For the underside of a turntable's vertical motor. Datum: the motor's lower face and its axis; angles are seen from below.

- Keeps the motor's stray field from a sensor board, carries that board, and stops the fixed half of a slip ring from turning.
- Motor: 340 mm outside, with four M5 threads on a 320 mm circle at 45°, 135° and so on. Its windings end 3 mm inside the face.
- Slip ring: an 84 mm cylinder on the axis, lowered from above after this part is in. It has a groove 8.3 mm wide and 8 deep, open at its lower end, at -90°.
- Board: 46 x 76 mm, on four M3 spacers in a rectangle of 18 x 62 mm, whose outer pair stands on the board's long centre line. It lies at 0°, with its long side across the radius.
- Dry room, some dust. 24 a year.

A flat disc does all three jobs. It has to be magnetic, so it is S235, laser cut and zinc plated. At 6 mm it takes the spacers' M3 threads directly, and it lies flat on the motor, 3 mm clear of the windings.

The outside is 339.4 mm, just within the motor's edge. The 90 mm bore leaves 3 mm round the slip ring as it comes down.

The anti-turn key is cut in one piece with the disc: a tongue 8 mm wide that reaches into the bore to a radius of 36 mm. It enters the groove by 6 mm and stops 2 mm short of its bottom, so its tip never presses on the ring. One flank takes the ring's drag, and the ring's own bearings carry the equal force sideways. The 0.3 mm of play in width lets the ring slide on blind.

The board's outer pair of holes lies 118 mm out, measured along the 0° line. That puts the board between 95 and 141 mm, clear of both the bore and the M5 screws.

The model, in FreeCAD:

```python
"""Azimuth shield. The slip ring's stator slides onto the tongue in its bore.

z = 0 is the face that lies on the motor, and z points down, away from it.
"""

import FreeCAD as App
import Part
from FreeCAD import Vector
from math import cos, radians, sin

SHIELD_T = 6
TONGUE_W = 8
TONGUE_IN = 6
BOARD_AT = 106
BOARD_HOLES = [(x, y) for x in (-18, 0) for y in (-31, 31)]

MOTOR_D = 340
HOLLOW = 90
SLIP_RING_HEAD = 84  # diameter of the stator
SHIELD_SCREWS = (5.5, 320, 4)  # clearance hole, circle, count
STANDOFF_D = 3  # thread


def circle_of(diameter, count):
    """Places on a circle, half a step off the x axis."""
    angles = [radians(180 / count + 360 * k / count) for k in range(count)]
    return [(diameter / 2 * cos(a), diameter / 2 * sin(a)) for a in angles]


def drill(diameter, places):
    """Cutters for through holes."""
    return [Part.makeCylinder(diameter / 2, SHIELD_T + 2, Vector(x, y, -1)) for x, y in places]


disc = Part.makeCylinder((MOTOR_D - 0.6) / 2, SHIELD_T)
bore = Part.makeCylinder(HOLLOW / 2, SHIELD_T + 2, Vector(0, 0, -1))

# The tongue points inward from -y
tongue_end = -(SLIP_RING_HEAD / 2 - TONGUE_IN)
tongue = Part.makeBox(TONGUE_W, 3 * TONGUE_IN, SHIELD_T,
                      Vector(-TONGUE_W / 2, tongue_end - 3 * TONGUE_IN, 0))
tongue = tongue.makeFillet(2, [e for e in tongue.Edges if e.BoundBox.ZLength > SHIELD_T / 2])

shield = disc.cut(bore).fuse(tongue).removeSplitter()

# The screws hold the shield on the stator, between the stator's own screws.
hole_d, circle, count = SHIELD_SCREWS
holes = drill(hole_d, circle_of(circle, count))
# standoffs
holes += drill(STANDOFF_D, [(12 + BOARD_AT + x, y) for x, y in BOARD_HOLES])

result = shield.cut(holes).removeSplitter()
Part.show(result)
```
